The swing brake of a prosthetic knee is set from outside, by a screw at each end of the axle. This part passes the screw's pull to a pair of disc springs. It is also what the wearer's trousers touch.

Requirements, measured outward from the housing boss's end face:

- The springs are 20 mm across with a 10.2 mm bore, and bear on the part with their outer edge. That edge stands 1.54 mm out as normally set and 0.5 mm out when the springs are flat.
- The springs lie on a washer whose face is 0.5 mm inside the boss's face. Its hole is 10.3 mm across, with flats 8.8 mm apart.
- The upper spring must be held central.
- The axle's end lies 0.7 mm inside the face and takes an M6 countersunk screw. The axle must not be touched over the whole setting range.
- A plastic cover with a 24.1 mm hole must come off over the part.
- Nothing may stand out more than 11 mm.
- Force up to 250 N; salt water; 3,000 a year.

Everything about this piece is round, so it is turned from 316 bar in one clamping, then tumbled and passivated. 316 suits a visible part in salt water, and 250 N is a light load for it.

At 23.5 mm it covers the 20 mm springs and still passes the cover's 24.1 mm hole. A spigot 9.95 mm across and 1 mm long enters the upper spring and centres it. With the springs flat, the spigot's end is still 0.2 mm from the axle, but it just meets the washer under the springs, whose flats it can't pass. Up to there the springs carry the force; beyond it the screw would clamp solid metal even without the spigot. Springs on the thin side let the spigot land slightly sooner.

The cap is 4.7 mm thick. That sinks the M6 head in a 13.6 mm countersink and leaves 1.2 mm of plain bore above the spigot. The outside is coned from a 2.4 mm rim to a 17 mm face, so cloth slides over it. It stands 6.2 mm out as set.

CAD program (CadQuery, mm):

```python
"""Friction cap. z points outward from the face that lies on the springs, which is 1.54 outside the boss's end face as normally set."""

import cadquery as cq

AXLE_D, AXLE_PLAY = 10, 0.05
CLEAR_M6 = 6.6
CSK_M6_D = 13.6
CAP_D, CAP_T, CAP_FACE_D, CAP_RIM = 23.5, 4.7, 17, 2.4
SPIGOT_L = 1

AXLE_R = (AXLE_D - AXLE_PLAY) / 2

bore = CLEAR_M6 / 2
cap = (
    cq.Workplane("XZ")
    .polyline([
        (bore, -SPIGOT_L),
        (AXLE_R, -SPIGOT_L),
        (AXLE_R, 0),
        (CAP_D / 2, 0),
        (CAP_D / 2, CAP_RIM),
        (CAP_FACE_D / 2, CAP_T),
        (CSK_M6_D / 2, CAP_T),
        (bore, CAP_T - CSK_M6_D / 2 + bore),
    ])
    .close()
    .revolve(360, (0, 0, 0), (0, 1, 0))
)

result = cap
```
